A spur gear turns on a steering axis, and its pinion hangs in a gear case that stands on the same floor; this part centres the case on the axis and so sets the distance between the gears. An 84 mm round neck, true to the axis, stands 17 mm out of the floor, and the case has a round room of 116 mm bore, open at the bottom; over 134° on the pinion's side the round gives way to two straight walls, which run off at a tangent to the pinion's room. Four M6 × 20 cap screws on a 102 mm circle come down through this part and the 5 mm floor into threads below, and need 8 mm of grip there. The gears have 0.2 mm of backlash, and their teeth begin 31 mm above the floor. It stays dry inside the case. Forty a year.

The job is accuracy between two diameters, so a plain turned ring does it, with bore and outside cut in one clamping. 6061-T6 tube leaves little to remove.

It has 0.06 mm of play on the neck and the same in the case. The play on the neck lets the case shift 0.03 mm. Toward the gear, the case is stopped only where its round ends, 67° off the line of centres, which adds 0.03 / cos 67° = 0.08 mm. At worst the pinion comes 0.11 mm closer, which takes 2 × 0.11 × tan 20° = 0.08 mm of the 0.2 mm backlash, so the gears can't bind.

At 5 mm thick it is easily stiff enough, and it leaves the M6 × 20 screws 10 mm of thread below the floor. Their heads end 11 mm above the floor, well under the teeth. The four holes are 6.6 mm: the neck does the locating, not the screws. Chamfers of 0.5 mm lead both neighbours on.

The model, in build123d:

```python
"""Centring ring."""

from functools import cache
from build123d import *

CLEAR = {2: 2.4, 2.5: 2.9, 3: 3.4, 4: 4.5, 5: 5.5, 6: 6.6, 8: 9}  # ISO 273
LEAD_IN = 0.5
SLIP = 0.06
KINGPIN_NECK = 84
KINGPIN_CIRCLE = 102
CENTRING_RING = 5
CASE_ROOMS = (58, 30)
FLIP = Rot(180, 0, 0)


def half_section(*corners):
    """The sketch of a turned piece, from corners (diameter, z) or (diameter, z, chamfer)."""
    spots, points = [Vector(c[0] / 2, 0, c[1]) for c in corners], []
    for k, (corner, spot) in enumerate(zip(corners, spots)):
        beside = (spots[k - 1], spots[(k + 1) % len(spots)])
        points += [spot + (other - spot).normalized() * corner[2] for other in beside] if len(corner) > 2 else [spot]
    return Face(Wire.make_polygon(points))


def ring_section(bore, d, z0, z1, edge=None):
    return half_section(*[(*corner, edge) if edge and corner[0] else corner for corner in ((bore, z0), (d, z0), (d, z1), (bore, z1))])


def on_circle(d, z, count, first=0, down=False):
    """Places on a bolt circle; their z points out of the face."""
    return [Rot(0, 0, first + 360 * k / count) * Pos(d / 2, 0, z) * (FLIP if down else Location()) for k in range(count)]


def sink(places, *corners):
    """Cuts a round hollow of that half section at each place."""
    tool = Solid.revolve(half_section(*corners), 360, Axis.Z)
    add([place * tool for place in places], mode=Mode.SUBTRACT)


def drill(places, d, depth, above=0):
    sink(places, (0, above), (d, above), (d, -depth), (0, -depth))


@cache
def make_centring_ring():
    """It centres the gear case on the kingpin's neck, and so sets the gears' distance"""
    with BuildPart() as ring:
        revolve(ring_section(KINGPIN_NECK + SLIP, 2 * CASE_ROOMS[0] - SLIP, 0, CENTRING_RING, LEAD_IN))
        drill(on_circle(KINGPIN_CIRCLE, CENTRING_RING, 4, 45), CLEAR[6], CENTRING_RING)
    return ring.part


result = make_centring_ring()
```
